A glowing ring runs round the foot of a hospital robot. An LED strip behind it needs a wall to stick to. Radii are from the robot's axis; heights are from the underside of the glowing ring.

- Glowing ring: inner radius 242 mm, height 0 to 8 mm.
- Above it lies a white ABS ring, inner radius 238.5 mm, height 8 to 16 mm; the wall is held by this face.
- LED strip: self-adhesive, 7 mm high, 1.5 mm thick, about 1,500 mm long, 7 W; it shines outward. Its ends meet at the back.
- The strip's 3 mm lead comes from inside, 4 degrees from the back toward the robot's left.
- The light should look even, with little lost inward.
- 100 a year.

A closed hoop nearly half a metre across would waste material if cut from a plate, and a mould is out of proportion for 100 a year. A straight strip of 2 mm ABS, laser-cut with its lead hole and rolled hot over a drum, gives the same wall. Rolled hot, it keeps its curve and does not pull on the bond.

White ABS throws stray light back toward the ring, and it bonds well to the ABS ring above.

The outer face has a radius of 238.45 mm, which leaves 0.05 mm for adhesive along the upper 8 mm. The strip sticks to the lower part and ends 2 mm short of the glowing ring. The wall is 17 mm high, from 1 mm below the ring to the top of its neighbour.

Its butt joint lies at the front, so the strip runs across it unbroken. The 4 mm hole passes the lead at the back.

CAD program (CadQuery, mm):

```python
"""LED carrier."""

import math
import cadquery as cq

BODY_R = 250
LIGHT_H = 8
COVER_T = 3
LAP_R, LAP_W, LAP_H = BODY_R - COVER_T - 0.5, 8, 8  # the white ring above the glowing one, which holds this wall
LED_WALL_R = LAP_R - LAP_W - 0.05
LED_WALL_T = 2
LED_LEAD_ANGLE = 176
SEAM_GAP = 0.2


def sin(degrees):
    return math.sin(math.radians(degrees))


def cos(degrees):
    return math.cos(math.radians(degrees))


def polar(radius, angle):
    return radius * cos(angle), radius * sin(angle)


def facing(angle, radius, z):
    """A plane that looks outward from the robot's axis, with its y upward."""
    return cq.Plane((*polar(radius, angle), z), (-sin(angle), cos(angle), 0), (cos(angle), sin(angle), 0))


seam = cq.Workplane("XY").box(20, SEAM_GAP, 100).translate((LED_WALL_R, 0, 0))
lead_hole = cq.Workplane(facing(LED_LEAD_ANGLE, BODY_R + 5, LIGHT_H / 2)).circle(2).extrude(-45)

core = (
    cq.Workplane("XY", origin=(0, 0, -1))
    .circle(LED_WALL_R)
    .extrude(LIGHT_H + LAP_H + 1)
    .cut(seam)
    .cut(lead_hole)
)

# The wall is the core's outer face, thickened inward
led_carrier_face = core.faces("%CYLINDER").sort(lambda f: f.Area())[-1].val()

result = cq.Workplane(obj=led_carrier_face.thicken(-LED_WALL_T))
```
